This member joins the front and rear towers of a field robot and carries its cables and hoses inside; five are needed a year. From its middle, with y along it, x across and z up, each tower has two 12 mm end plates, with outer faces at y ±1,475 and ±1,925 and windows cut to suit. Bending reaches 15 kN m at the rear tower. Four 32 mm conduits enter from above at x ±45, y 1,185 and 1,255, and sensor leads at x 0, y 1,125. Pairs of 12 mm hoses, 26 mm apart and with their ends fitted, enter the +x flank at y 240, 320 and 400, at z 37, 0 and −37. One pair leaves that flank at y −1,050, z −37, and one lead leaves below at y −1,290. The rest leave by the ends.

The job is bending strength with a clear passage inside, so a closed tube does both. I take 180 × 180 × 5 square tube in S355, sawn to 3,850 mm so that it ends flush with the outermost tower plates. Flat faces make the welds and the drilled openings simple.

The weakest section is near the rear tower, where two 40 mm conduit holes lie side by side in the top wall. The section modulus there is about 138,000 mm³, so 15 kN m gives about 110 MPa.

The conduit holes leave 4 mm all round for a grommet. Leads get 20 mm holes. The hose pairs get 50 mm holes, which pass a fitted hose end. These are in one flank only and near mid-height, where bending stress is low. The three entries are stepped in height so that the pairs don't cross at one level.

The part in OpenSCAD (millimetres):

```openscad
// Spine.

$fn = 96;

function grid(xs, ys) = [for (x = xs, y = ys) [x, y]];
function shifted(points, by) = [for (p = points) [p.x + by.x, p.y + by.y]];
function both(size) = [-size, size];

WHEELBASE = 3400;
CABLE_WAY = 50;
LEAD_HOLE = 20;
TOWER_Y = 225;
SPINE = 180;
SPINE_WALL = 5;
SPINE_L = WHEELBASE + 2 * TOWER_Y;
CABINET_AT = [0, 1125, 1565];
CONTACTOR_AT = [0, 95];
CONDUIT_HOLE = 40;
CONDUITS = grid(both(45), both(35));
SENSOR_HOLE = [0, 0];
// where each pair enters the spine: front, rear, middle
HOSE_WAYS = [[240, 37], [320, 0], [400, -37]];
MIDDLE_HOSE_Y = -1050;  // where the middle one leaves it
SENSOR_Y = -410;

CONDUIT_HOLES = shifted(CONDUITS, CONTACTOR_AT);
SPINE_LOW_HOLES = [[0, -WHEELBASE / 2 - SENSOR_Y]];
SPINE_FLANK_HOLES = concat(HOSE_WAYS, [[MIDDLE_HOSE_Y, HOSE_WAYS[2].y]]);

// Cylinders along z, between two heights.
module rod(d, start, end, points = [[0, 0]]) {
    for (p = points)
        translate([p.x, p.y, min(start, end)])
            cylinder(d = d, h = abs(end - start));
}

module rounded_square(side, r) {
    offset(r = r) square(side - 2 * r, center = true);
}

module square_tube(side, wall) {
    difference() {
        rounded_square(side, 2 * wall);
        rounded_square(side - 2 * wall, wall);
    }
}

module spine() {
    difference() {
        rotate([90, 0, 0])
            linear_extrude(height = SPINE_L, center = true)
                square_tube(SPINE, SPINE_WALL);

        // top
        rod(CONDUIT_HOLE, 0, SPINE, shifted(CONDUIT_HOLES, CABINET_AT));
        rod(LEAD_HOLE, 0, SPINE, shifted([SENSOR_HOLE], CABINET_AT));

        // underside
        rod(LEAD_HOLE, 0, -SPINE, SPINE_LOW_HOLES);

        // flank: a hose goes through with its end on
        rotate([90, 0, 90])
            rod(CABLE_WAY, 0, SPINE, SPINE_FLANK_HOLES);
    }
}

spine();
```
